- Job: joins a torch carriage's upright front plate to the ball block it rides on.
- Datum: centre of the block's top face; x to the rear, y along the travel.
- Block: 44 mm wide, four M5 threads 6 deep at x = ±16, y = ±25.
- Front plate: 150 mm wide, its rear face at x = −53.3. It is held by two M6 screws at y = ±60, 6.35 mm above the block.
- End-of-travel bush: 28 mm in diameter at x = 35, from 2.7 below to 12.3 above the block's top. It must meet this part's end squarely, with up to 550 N.
- A switch flag hangs underneath at either end, on M4 screws at x = 33 and 47, y = ±60.
- The carriage's weight gives 30 N m about y.
- Moving mass should be low. 120 a year.

It is a flat plate of 6061-T6, 108.3 × 150 × 12.7 mm, milled so that the block's seat and the front edge are true to each other. Aluminium keeps the moving mass low.

The M6 threads in the front edge set the thickness: 12.7 leaves 3.3 mm of metal on either side. Bending is mild. Through two of the block's counterbores, 30 N m on W = 131 × 12.7² / 6 = 3,520 mm³ is 9 MPa.

The plate reaches x = 55, past the whole stop bush, which ends at 49, so its straight end meets the bush squarely. The rear corners are rounded to 3 mm.

The block's screws sit in counterbores 5.5 deep. An M5x12 then reaches 4.8 mm into threads of 6 and can't bottom. Flag holes are tapped at both ends, so one part serves either end of the row. The edge holes are drilled in a jig.

The part in OpenSCAD (millimetres):

```openscad
// Top plate. x = 0 lies 35 to the rear of the block's centre; z = 0 is the block's top face.

$fn = 96;

PLATE = 12.7;
CLEAR_5 = 5.5;
GUIDE_X = -35;
BLOCK_HOLES = [for (x = [-16, 16], y = [-25, 25]) [x, y]];
FLAG_WIDE = 30;
FLAG_SCREWS = [-2, 12];
STATION_HALF = 75;
FLAG_YS = [FLAG_WIDE / 2 - STATION_HALF, STATION_HALF - FLAG_WIDE / 2];
PLATE_FRONT = -101;
PLATE_BACK = PLATE_FRONT + PLATE;
TOP_PLATE_TO = 20;
EDGE_SCREWS = [-60, 60];
CORNER_R = 3;
UP = [0, 0, 0];
XM = [0, -90, 0];
eps = 0.01;

// Holes sunk at the points of a face that looks along way.
module holes(points, way, d, depth) {
    for (p = points)
        translate(p) rotate(way) translate([0, 0, -depth])
            cylinder(d = d, h = depth + eps);
}

function level(points, z, x = 0, y = 0) = [for (p = points) [x + p[0], y + p[1], z]];

module outline() {
    hull() {
        translate([PLATE_BACK, -STATION_HALF])
            square([TOP_PLATE_TO - CORNER_R - PLATE_BACK, 2 * STATION_HALF]);
        for (y = [-1, 1])
            translate([TOP_PLATE_TO - CORNER_R, y * (STATION_HALF - CORNER_R)])
                circle(CORNER_R);
    }
}

module top_plate() {
    difference() {
        linear_extrude(PLATE) outline();
        holes(level(BLOCK_HOLES, PLATE, GUIDE_X), UP, CLEAR_5, PLATE + eps);
        holes(level(BLOCK_HOLES, PLATE, GUIDE_X), UP, 9.5, 5.5);
        holes([for (y = EDGE_SCREWS) [PLATE_BACK, y, PLATE / 2]], XM, 6, 16);
        holes([for (x = FLAG_SCREWS, y = FLAG_YS) [x, y, PLATE]], UP, 4, PLATE + eps);
    }
}

top_plate();
```
